Two cable conduits end at a heated barrel that moves about. Their pull mustn't reach the heater's leads, so they need a fixed point on the head, behind the screw cap.

The datum is the midpoint between two M4 screws that go down through the barrel's top ring, 60 mm apart; height zero is the ring's top. The cap cover's back is 14.5 mm ahead of the datum. The robot's housing is 13.5 mm behind it, and the head slides up and down along it.

The conduits are held by bought P-clips, 10 mm wide, whose 4.3 mm hole is 13 mm from the conduit's axis. The 13 mm conduit runs crosswise, 20 mm up, clipped at x -29 mm. The 12 mm conduit comes straight down at x 20 mm, and its clip's hole should be 28 mm up.

Assume a tug of 50 N on a conduit. The ring is at about 55 °C. 300 a year.

Behind the screws there are only 13.5 mm, so the bracket is an angle of thin sheet: 1.5 mm steel, laser-cut, folded once and zinc-plated.

The foot lies under the ring's own screws, through two 4.5 mm holes, and needs no fasteners of its own. The upright's back is 9 mm behind the screws. That leaves 4.5 mm to the housing, enough for clinch nuts 2 mm high. With the nuts in the sheet, a clip can be changed with one screwdriver, once the cap is off and the glue cartridge is out of the barrel: the cap's cover stands only 22 mm ahead of the upright.

The clip holes are 5.4 mm for those nuts. One is at x -29 mm and 33 mm up, so its clip hangs down to the crosswise conduit; the other is at x 7 mm and 28 mm up. The upright is 40 mm high and 72 mm wide, which takes in both and the foot screws.

A 50 N tug at 33 mm bends the fold with 1.65 N m. On 72 x 1.5² / 6 = 27 mm³ that is 61 MPa, well below the steel's yield.

CAD program (CadQuery, mm):

```python
"""Conduit bracket. The origin is on the barrel's axis, 51 mm ahead of the midpoint between the screws and 208 mm below the ring's top."""

import cadquery as cq

CLEAR = {3: 3.4, 4: 4.5, 5: 5.5, 6: 6.6, 8: 9, 10: 11}  # ISO 273, medium
CLINCH = {3: (4.2, 6.3, 1.5), 4: (5.4, 7.9, 2)}  # self-clinching nuts: hole, body and height
CLINCH_HOLE = {d: sizes[0] for d, sizes in CLINCH.items()}
SHEET = 1.5
BEND = 2 * SHEET  # outer radius of a fold
TOOL_T = 8
PLATE_Y = 47
BACK_H = 198
TOP_RING_H = 10
STAY_W, STAY_Y, STAY_H = 72, (45, 60), 40  # the bracket's width, its front and back, and its height
TOP_RING_HOLES = [(x, PLATE_Y + TOOL_T / 2) for x in (-30, 30)]  # x, y
STAY_CLIPS = [(-29, 241), (7, 236)]  # x, z

(front, back), foot = STAY_Y, BACK_H + TOP_RING_H

bracket = (
    cq.Workplane("YZ")
    .moveTo(front, foot)
    .lineTo(back - BEND, foot)
    .tangentArcPoint((back, foot + BEND), relative=False)
    .lineTo(back, foot + STAY_H)
    .lineTo(back - SHEET, foot + STAY_H)
    .lineTo(back - SHEET, foot + BEND)
    .tangentArcPoint((back - BEND, foot + SHEET), relative=False)
    .lineTo(front, foot + SHEET)
    .close()
    .extrude(STAY_W / 2, both=True)
)

screw_holes = (
    cq.Workplane("XY", origin=(0, 0, foot))
    .pushPoints(TOP_RING_HOLES)
    .circle(CLEAR[4] / 2)
    .extrude(BEND)
)
clip_holes = (
    cq.Workplane("XZ", origin=(0, back, 0))
    .pushPoints(STAY_CLIPS)
    .circle(CLINCH_HOLE[4] / 2)
    .extrude(BEND)
)

result = bracket.cut(screw_holes).cut(clip_holes)
```
